Please design the fairing that closes the rear of a survey drone's body round its pusher motor. The datum is the point where the motor's axis meets the firewall's rear face.

The body shell ends 12 mm behind the datum. There it is about 101 mm wide and reaches 64 below the axis and 43 above. Its wall is 1.2 mm at the flanks and up to 2 at the top and bottom seams, where inner strips stop 7 mm short of the edge. The firewall has two M3 threads, 16 mm either side of centre and 42 below the axis. The motor is 43 mm across and starts 62 mm behind the datum; its mount's flange is 65 across.

Cooling air from the body must get out here. The fairing must draw off rearward over the motor, with the propeller removed. It carries only air loads, in sun and motor warmth. We build 100 a year.

The fairing has to continue the body's curve, let air out and come off over the motor. At 100 a year a double-curved shell with inside posts doesn't repay a mould, so I print it in PA12 powder and paint it.

The wall is 1.2 mm, like the shell's flanks. A lip enters the shell by 6 mm and so stops short of the seam strips. It stands 1.7 mm inside the outer surface at the flanks and 2.3 mm at top and bottom, where the sheet is thickest. At 2 mm the lip would have no play where the sheet keeps its full 2 mm, and a print that comes out slightly large would jam; the other 0.3 mm lets it slide in and out.

Two 9.5 mm posts reach forward to the firewall. Their screw heads sit 5 mm from it, in 6.5 mm bores that open to the rear, so a long key reaches them.

The rear is cut off square 63 mm behind the firewall. That leaves a gap of roughly 4 to 7 mm round the motor, through which air leaves and the motor passes. A 30 × 12 mm slot in the underside gives the air a second way out.

The part in CadQuery (millimetres):

```python
"""Tail cone.

x runs to the left, y aft and z up; the brief's datum lies at (0, 282.76, 138)."""

import math
import cadquery as cq

BOND = 0.5  # gap between the lip and the shell's flanks, for the inner face of a formed shell is not exact
SHUT = 0.3  # play between the lip and unthinned sheet at the shell's seams
DRAFT = 2
POD = [(-533, 60, 50, 156, 2.3), (-430, 69, 49, 167, 2.4), (-380, 77, 46, 185, 2.45), (-320, 85, 45, 200, 2.5), (-230, 92, 45, 212, 2.6),
       (-140, 94, 45, 215, 2.7), (-20, 94, 45, 215, 2.7), (90, 89, 45, 212, 2.7), (170, 79, 46, 205, 2.6), (240, 65, 55, 194, 2.5),
       (300, 49, 76, 180, 2.3), (335, 35, 99, 171, 2), (360, 17, 121, 155, 2)]
NOSE_DOME, POD_WALL = 95, 1.2
POD_SHEET = 2  # thins as it is formed, but hardly at the seam
CONE_Y = 295
CONE_END = 346
PUSHER_Z = 138
FIREWALL_Y, FIREWALL_T = 278, 4.76
CONE_SCREWS = [(-16, 96), (16, 96)]  # x and z
CONE_VENT_Y, CONE_VENT = 320, (12, 30)  # outlet for the cooling air
PRINT_WALL = 1


def faired(rows, count):
    """Rows at even steps, on curves that pass through the given ones and never overshoot them."""
    steps = [math.hypot(b[0] - a[0], 2 * max(abs(v - u) for u, v in zip(a[1:4], b[1:4]))) for a, b in zip(rows, rows[1:])]
    rates = [[(v - u) / h for u, v in zip(a, b)] for a, b, h in zip(rows, rows[1:], steps)]
    slopes = [rates[0], *([2 * p * q / (p + q) if p * q > 0 else 0 for p, q in zip(a, b)] for a, b in zip(rates, rates[1:])), rates[-1]]
    out = []
    for i in range(count):
        s, k = i * sum(steps) / (count - 1), 0
        while k < len(steps) - 1 and s > steps[k]:
            s, k = s - steps[k], k + 1
        t, h = s / steps[k], steps[k]
        out.append([(1 + 2 * t) * (1 - t) ** 2 * a + t * (1 - t) ** 2 * h * p + t * t * (3 - 2 * t) * b + t * t * (t - 1) * h * q
                    for a, b, p, q in zip(rows[k], rows[k + 1], slopes[k], slopes[k + 1])])
    return out


def domed(rows, depth, inset, count):
    """Rows (y, half width, bottom, top, fullness) closed by a dome in front, and moved in by inset square to the surface."""
    y, half, low, high, n = rows[0]
    mid = (low + high) / 2
    dome = [(y + depth * (1 - math.sqrt(1 - f * f)), half * f, mid + (low - mid) * f, mid + (high - mid) * f, 2 + (n - 2) * f)
            for f in (0.04, 0.12, 0.2, 0.3, 0.4, 0.5, 0.6, 0.7, 0.8)]
    fine = faired([*dome, *rows[1:]], 400)
    if not inset:
        return faired(fine, count)
    sides = []
    for i, way in ((1, -1), (2, 1), (3, -1)):
        leans = [math.atan2(b[i] - a[i], b[0] - a[0]) for a, b in zip([fine[0], *fine], [*fine[1:], fine[-1]])]
        sides.append([(r[0] - way * inset * math.sin(t), r[i] + way * inset * math.cos(t)) for r, t in zip(fine, leans)])
    ys = [*(p[0] for p in sides[0][:-1]), fine[-1][0] + 1]
    return faired([(y, *(between(side, y) for side in sides), r[4]) for y, r in zip(ys, fine)], count)


def between(points, x):
    """The value at x on the polyline through points."""
    k = min(max(sum(p[0] <= x for p in points), 1), len(points) - 1)
    (x0, y0), (x1, y1) = points[k - 1], points[k]
    return y0 + (y1 - y0) * (x - x0) / (x1 - x0)


def arch(centre, across, up, n):
    """Half a superellipse from centre + across over centre + up; it leans in from both ends by the draft."""
    lean = math.tan(math.radians(DRAFT)) * up.Length / across.Length
    turns = [k * math.pi / 200 for k in range(201)]
    rise = [math.sin(t) ** (2 / n) if 0 < k < 200 else 0 for k, t in enumerate(turns)]
    fine = [((1 - lean * r) * math.copysign(abs(math.cos(t)) ** (2 / n), math.cos(t)), r) for t, r in zip(turns, rise)]
    run = [0]
    for a, b in zip(fine, fine[1:]):
        run.append(run[-1] + math.hypot((b[0] - a[0]) * across.Length, (b[1] - a[1]) * up.Length))
    points = [centre + across * between([(s, p[0]) for s, p in zip(run, fine)], run[-1] * k / 12)
              + up * between([(s, p[1]) for s, p in zip(run, fine)], run[-1] * k / 12) for k in range(13)]
    ways = [(up * way - across * lean).normalized() * (run[-1] / 12) for way in (1, -1)]
    return cq.Edge.makeSpline(points, tangents=ways, parameters=list(range(13)), scale=False)


def outline(y, half, low, high, n):
    """The closed section of a row, square to y."""
    centre, across = cq.Vector(0, y, (low + high) / 2), cq.Vector(0, 0, (high - low) / 2)
    return cq.Wire.assembleEdges([arch(centre, across, cq.Vector(s * half, 0, 0), n) for s in (1, -1)])


def pod_body(inset=0):
    """The pod inside a wall of inset."""
    return cq.Workplane(obj=cq.Solid.makeLoft([outline(*row) for row in domed(POD, NOSE_DOME, inset, 44)]))


def row_at(y, inset=0):
    """Half width, bottom, top and fullness of the pod at y."""
    rows = domed(POD, NOSE_DOME, inset, 300)
    return [between([(r[0], r[i]) for r in rows], y) for i in range(1, 5)]


def pod_section(y, inset, relief=0):
    """The pod's section at y, laid on the cone's front plane; relief takes more off its back and belly."""
    half, low, high, n = row_at(y, inset)
    return outline(CONE_Y, half, low + relief, high - relief, n)


def rods(d, y):
    """Round bars on the screws' axes, from y to the end of the pod."""
    return cq.Workplane("XZ", origin=(0, y, 0)).pushPoints(CONE_SCREWS).circle(d / 2).extrude(y - POD[-1][0])


# the hollow tail of the pod
cone = (
    pod_body()
    .cut(pod_body(POD_WALL))
    .intersect(cq.Workplane("XY", origin=(0, CONE_Y, 0)).box(200, CONE_END - CONE_Y, 300, centered=(True, False, False)))
)

# a lip that enters the shell
relief = POD_SHEET + SHUT - POD_WALL - BOND
inner = pod_section(CONE_Y, POD_WALL + BOND + PRINT_WALL + 0.4, relief)
for inset, less, reach in ((POD_WALL / 2, 0, 1.2), (POD_WALL + BOND, relief, -6)):
    outer = pod_section(CONE_Y + max(reach, 0), inset, less)
    cone = cone.union(cq.Workplane(obj=cq.Solid.extrudeLinear(outer, [inner], cq.Vector(0, reach, 0))))

# screw posts
seat = FIREWALL_Y + FIREWALL_T
cone = (
    cone.union(rods(9.5, seat).intersect(pod_body(POD_WALL / 2)))
    .cut(rods(3.4, seat))
    .cut(rods(6.5, seat + 5))
)

# vent
cone = cone.cut(
    cq.Workplane("XY", origin=(0, CONE_VENT_Y, 0)).slot2D(CONE_VENT[1], CONE_VENT[0], 90).extrude(PUSHER_Z)
)

result = cone
```
